We need 200 beams a year that let a torch head move sideways. One end lies on a flat aluminium ledge, 60 mm long; the rest is free. Measure from the beam's end on the ledge. The ledge has M10 threads 20 mm deep at 14 and 48 mm. A size 25 profile rail, 196 mm long, hangs under the free part from 61 mm on; it takes M6 screws at 69, 129, 189 and 249 mm. A stop plate closes the free end at 258 mm, with two countersunk M6 holes side by side, 20 mm apart and 17.5 mm above the ledge. The head weighs 300 N and its centre hangs 240 mm ahead of the beam. It travels out to 144 mm beyond the ledge. Leaning on it adds 100 N m sideways. The torch, 450 mm ahead, shouldn't sag more than 0.5 mm from the beam's twist.

Twist decides the section, not bending. The head's 300 N at 240 mm is 72 N m of torsion over 144 mm. A 35 mm square steel bar twists 0.0006 rad under it, which is 0.3 mm at the torch. Bending is 43 N m downward and 100 N m sideways, together only 20 MPa.

So it is bright S235 square bar, sawn to 258 mm, drilled and tapped. The drawn faces are flat enough to leave unmilled, and the profile rail bolts straight to the underside.

Two 11 mm holes go right through at 14 and 48 mm; M10 x 50 screws then reach 15 mm into the ledge. Four M6 threads, 14 mm deep, hold the rail from below. Two more in the end face, 10 mm to each side of the middle, pass clear of the last rail screw. Zinc keeps rust off.

The part in CadQuery (millimetres):

```python
"""Cross rail. The profile rail hangs under it.

y runs along the beam toward its free end. Its end on the ledge is y = -62, and its underside is z = 0.
"""

import cadquery as cq

SADDLE_W = 124
LEDGE_Y = -2
LEDGE_W = LEDGE_Y + SADDLE_W / 2  # the ledge's length; the beam leaves it at y = LEDGE_Y
CROSS_RAIL = 35
CROSS_TRAVEL = 100
RAIL_SCREW_Y = (-48, -14)
GUIDE_PITCH = 60
SLIDER_W = 98
CROSS_END = LEDGE_Y + SLIDER_W + CROSS_TRAVEL
CROSS_STOP_SCREWS = (-10, 10)
PITCH = {3: 0.5, 4: 0.7, 5: 0.8, 6: 1, 8: 1.25, 10: 1.5, 12: 1.75, 16: 2}
CLEAR = {3: 3.4, 4: 4.5, 5: 5.5, 6: 6.6, 8: 9, 10: 11, 12: 13.5, 16: 17.5}


def tap(body, workplane, size, depth, points):
    """A blind thread, drilled three pitches deeper."""
    core = round(size - PITCH[size] + 0.01, 1)
    return (
        body.copyWorkplane(workplane)
        .pushPoints(points)
        .circle(size / 2)
        .cutBlind(depth)
        .copyWorkplane(workplane)
        .pushPoints(points)
        .circle(core / 2)
        .cutBlind(depth + 3 * PITCH[size])
    )


GUIDE_SCREWS = [(k - 1.5) * GUIDE_PITCH for k in range(4)]
GUIDE_Y = (LEDGE_Y + CROSS_END) / 2

rail = (
    cq.Workplane("XY", origin=(0, LEDGE_Y - LEDGE_W, 0))
    .box(CROSS_RAIL, CROSS_END - LEDGE_Y + LEDGE_W, CROSS_RAIL, centered=(True, False, False))
    .faces(">Z")
    .workplane(origin=(0, 0, CROSS_RAIL))
    .pushPoints([(0, y) for y in RAIL_SCREW_Y])
    .hole(CLEAR[10])
)
rail = tap(rail, cq.Workplane("XY"), 6, 14, [(0, GUIDE_Y + y) for y in GUIDE_SCREWS])
free_end = cq.Workplane("XZ", origin=(0, CROSS_END, CROSS_RAIL / 2))
rail = tap(rail, free_end, 6, 14, [(x, 0) for x in CROSS_STOP_SCREWS])

result = rail
```
